A robot's suspension arm swings 4.5 degrees each way on this part. 400 a year.

Along its axis, measured from the middle of the joint: two bronze bushes, 10 mm bore and 10 mm long, centred at ±14 mm; then two steel cheeks, 4 mm thick, inner faces at ±19.3 mm, with reamed 10 mm holes. The cheeks are welded and coated, so their outer faces may stand up to 0.8 mm farther apart in all than nominal.

The arm pushes up with about 630 N and, being loaded to one side, also tilts with 25 N m. One bush therefore sees about 1,200 N and the cheek beside it 900 N. The joint sits 58 mm above an indoor floor, in dry but dusty rooms. A dealer must be able to take it apart with hand tools.

The tilt governs. With 900 N at the cheek and the bush's centre 7.3 mm away, the shank bends with 6.6 N m, about 70 MPa on 9.94 mm. C45 carries that with room for bumps, and it wears better in the bushes than mild steel would. Zinc plating keeps it from rusting.

I turn it from bar with a 14 mm head, 3 mm thick, at one end and a groove for a standard E-clip at the other. A dealer pulls the clip with pliers and pushes the pin out. A bolt and nut could clamp the cheeks onto the arm and stop it swinging.

From head to groove it measures 47.4 mm: 46.6 over the cheeks plus the 0.8 mm that welding and coating may add. Without that allowance the clip might not find its groove. The shank is 0.06 mm under size to slide through both cheeks, and the edge at the groove has a lead-in so that it doesn't catch in the bushes.

The model, in build123d:

```python
"""Pivot pin. The head bears on a cheek at z = 0, nominally 23.3 mm from the middle of the joint; the shank points to -z."""

from build123d import *

UP = (Align.CENTER, Align.CENTER, Align.MIN)
DOWN = (Align.CENTER, Align.CENTER, Align.MAX)
TUBE = 25
LUG_GAP = TUBE
PIN_D, HORN_PIN_D, PIN_PLAY, PIN_HEAD, PIN_HEAD_H, PIN_END, PIN_LEAD_IN, END_PLAY = 10, 8, 0.06, 4, 3, 2, 0.4, 0.3
E_CLIPS = {PIN_D: (8, 16, 1), HORN_PIN_D: (6, 12, 0.7)}  # DIN 6799: groove, outside, thickness
BUSH_FLANGE = 3
BOSS_L = 32
CHEEK_T = 4
CHEEK_GAP = BOSS_L + 2 * BUSH_FLANGE + 2 * END_PLAY
PIN_FLOAT = 0.8  # leaves the clip room over two welded and coated cheeks
PIVOT_GRIP, LUG_GRIP = (gap + 2 * CHEEK_T + PIN_FLOAT for gap in (CHEEK_GAP, LUG_GAP))
d = PIN_D
grip = PIVOT_GRIP

groove, _, clip = E_CLIPS[d]
with BuildPart() as turned:
    Cylinder((d + PIN_HEAD) / 2, PIN_HEAD_H, align=UP)
    Cylinder((d - PIN_PLAY) / 2, grip + clip + PIN_END, align=DOWN)
    ends = turned.faces().sort_by(Axis.Z)
    chamfer(ends[0].edges() + ends[-1].edges(), 0.5)
    with Locations((0, 0, -grip)):
        Cylinder(d, clip + 0.05, align=DOWN, mode=Mode.SUBTRACT)
        Cylinder(groove / 2, clip + 0.05, align=DOWN)
    chamfer(turned.edges().filter_by_position(Axis.Z, -grip - 0.01, -grip + 0.01).sort_by(SortBy.RADIUS)[-1], PIN_LEAD_IN)

result = turned.part
```
